This lever holds a circuit breaker closed until a release nudges it. It turns on a fixed 2 mm pin, the datum here (x right, z up). A latch rests its tip, 2.3 mm thick, at (3.1, −5.8) and presses away from the pin with 10 N; about 0.8 mm of movement there must free it, and on reset the tip must slide back up past the lever. Two releases turn the lever the same way, up to 13.5°. A 1.8 mm striker pushes left at 17.4 mm below the pin, starting from x = 1.0, and a bimetal strip 3 mm wide pushes right from x = −5.6, near z = 6.5. Measured along the pin from the striker's axis, away from the return spring, the latch's tip lies at 2.5 to 4.8 mm and the bimetal at 2.1 to 5.1 mm. The striker can spare about half a newton. A return spring of 4.4 mm inside diameter sits round the pivot on one side, and its leg pushes the lever back with 0.3 N at 7 mm below the pin, until the lever meets the case's stop at x = 0.7, 13 mm below the pin. A neighbouring breaker's 1.5 mm trip pin joins at (−1.3, 4.4). Two million a year, greased, near warm conductors.

With only half a newton to spare, the latch's 10 N must not turn the lever. The ledge is therefore square to its 6.6 mm radius, and the load pulls straight on the pin. Greased friction of 0.1 then asks 10 x 0.1 x 6.6/17.4 = 0.38 N of the striker at the ledge and 10 x 0.1 x 1/17.4 = 0.06 N at the pin, and the return spring asks 0.3 x 7/17.4 = 0.12 N. Together that is 0.56 N, slightly more than the striker can spare. Before the lever is made, the spring's wire must therefore go from 0.4 to 0.3 mm, with its coils, inside diameter and preload angle kept. Its push then falls to a third, 0.1 N, which still returns so light a lever, and the striker's load falls to 0.48 N.

Glass-filled, flame-retardant PBT insulates and takes up little moisture, so the ledge keeps its place. All arms, posts and holes lie along one pull, and injection moulding makes them in one shot.

The long arm reaches 18.8 mm down, past the striker's axis, and stands 0.3 mm clear of it at rest. A finger at the top left faces the bimetal with 0.5 mm of idle travel. Below the ledge the outer face slopes as a ramp, up which the latch's tip slides on reset.

A 3.8 mm arbor carries the spring, and a 1.5 mm post takes its leg. The bore is 2.15 mm, and a 1.6 mm hole takes the neighbour's pin.

The model, in FreeCAD:

```python
"""Trip lever."""

import FreeCAD as App
import Part
from FreeCAD import Vector
from math import cos, radians, sin, tan

DRAFT = 0.5
BORE = 2.15
LEDGE_R, LEDGE_ANGLE, LEDGE_LAP = 6.6, -62, 0.7
TRIP_SPRING = (0.4, 2.4, 5, 90, 1195, 6, 7.5, 25)


def polar(r, angle, start=(0, 0)):
    return start[0] + r * cos(radians(angle)), start[1] + r * sin(radians(angle))


def outline(points, y, inset=0):
    """A wire at y through anticlockwise (x, z) points, moved in by inset; a third number rounds that corner."""
    places = [Vector(p[0], y, p[1]) for p in points]
    corners = []
    for i, p in enumerate(points):
        u = (places[i] - places[i - 1]).normalize()
        v = (places[(i + 1) % len(places)] - places[i]).normalize()
        inward = Vector(-u.z - v.z, 0, u.x + v.x)
        corner = places[i] + inward * (inset / (1 + u.dot(v)))
        if len(p) == 3:
            convex = u.x * v.z - u.z * v.x > 0
            r = p[2] - inset if convex else p[2] + inset
            half = u.getAngle(v) / 2
            middle = corner + (v - u).normalize() * (r / cos(half) - r)
            corners.append((corner - u * (r * tan(half)), middle, corner + v * (r * tan(half))))
        else:
            corners.append((corner,))
    edges = []
    for i, c in enumerate(corners):
        if len(c) == 3:
            edges.append(Part.Arc(*c).toShape())
        edges.append(Part.LineSegment(c[-1], corners[(i + 1) % len(corners)][0]).toShape())
    return Part.Wire(edges)


def pad(points, y0, y1):
    """Extrudes an outline from y0 to y1, narrowing by the mould's draft."""
    inset = abs(y1 - y0) * tan(radians(DRAFT))
    return Part.makeLoft([outline(points, y0), outline(points, y1, inset)], True, True)


def disc(at, d, y0, y1):
    """A round pad from y0 to y1, with the same draft."""
    h = abs(y1 - y0)
    return Part.makeCone(d / 2, d / 2 - h * tan(radians(DRAFT)), h, Vector(at[0], y0, at[1]), Vector(0, y1 - y0, 0))


def leg_points(spring, reach=None):
    """Tip of the fixed leg, start and end of the coils, and tip of the moving leg of a torsion spring."""
    _, r, _, angle, wound, fixed, moving, _ = spring
    start, end = polar(r, angle), polar(r, angle - wound)
    return polar(reach or fixed, angle + 90, start), start, end, polar(reach or moving, angle - wound - 90, end)


def leg_post(spring, moving, d, pivot=(0, 0)):
    """Centre of a round post behind a leg of a torsion spring, 1 from its tip."""
    x, z = leg_points(spring, spring[5 + moving] - 1)[-moving]
    return polar((d + spring[0]) / 2, spring[3] - moving * spring[4], (x + pivot[0], z + pivot[1]))


# The ledge is square to its radius, so the latch's load does not turn the lever; below it is the ramp for resetting.
ledge, socket = polar(LEDGE_R, LEDGE_ANGLE), (-1.3, 4.4)
hook = [polar(-2, LEDGE_ANGLE + 90, ledge), (0.7, -9.4, 0.5), (4.5, -8.6, 0.6), polar(LEDGE_LAP, LEDGE_ANGLE + 90, ledge)]
finger = [(-5.1, 5.8, 0.5), (-2, 3.8), (-1.3, 6), (-5.1, 7.3, 0.5)]  # the bimetal pushes here
side = [(-1.1, -18.8, 0.5), (0.7, -18.8, 0.5), (0.7, -10.5), (3, -6.2), (1.6, -3, 2), (1.3, 0), (0.3, 4.4), (-2.4, 4.4), (-1.6, 0), (-1.6, -9)]

lever = pad(side, 0, 2).multiFuse([
    disc((0, 0), 4.6, 0, 2),
    disc(socket, 3.6, 0, 2),
    pad(hook, 0, 2),
    pad(finger, 0, 2),
    pad(hook, 0, -3.4),
    pad(finger, 0, -3.4),
    disc(socket, 3.6, 0, -3.4),
    disc((0, 0), 3.8, 2, 4.35),  # arbor of the spring
    disc(leg_post(TRIP_SPRING, True, 1.5), 1.5, 2, 3.5),
]).removeSplitter()
lever = lever.cut(Part.makeCylinder(BORE / 2, 10, Vector(0, -4, 0), Vector(0, 1, 0)))
lever = lever.cut(Part.makeCylinder(1.6 / 2, 7, Vector(socket[0], -4, socket[1]), Vector(0, 1, 0)))  # for the trip pin of a second pole

result = lever.removeSplitter()
Part.show(result)
```
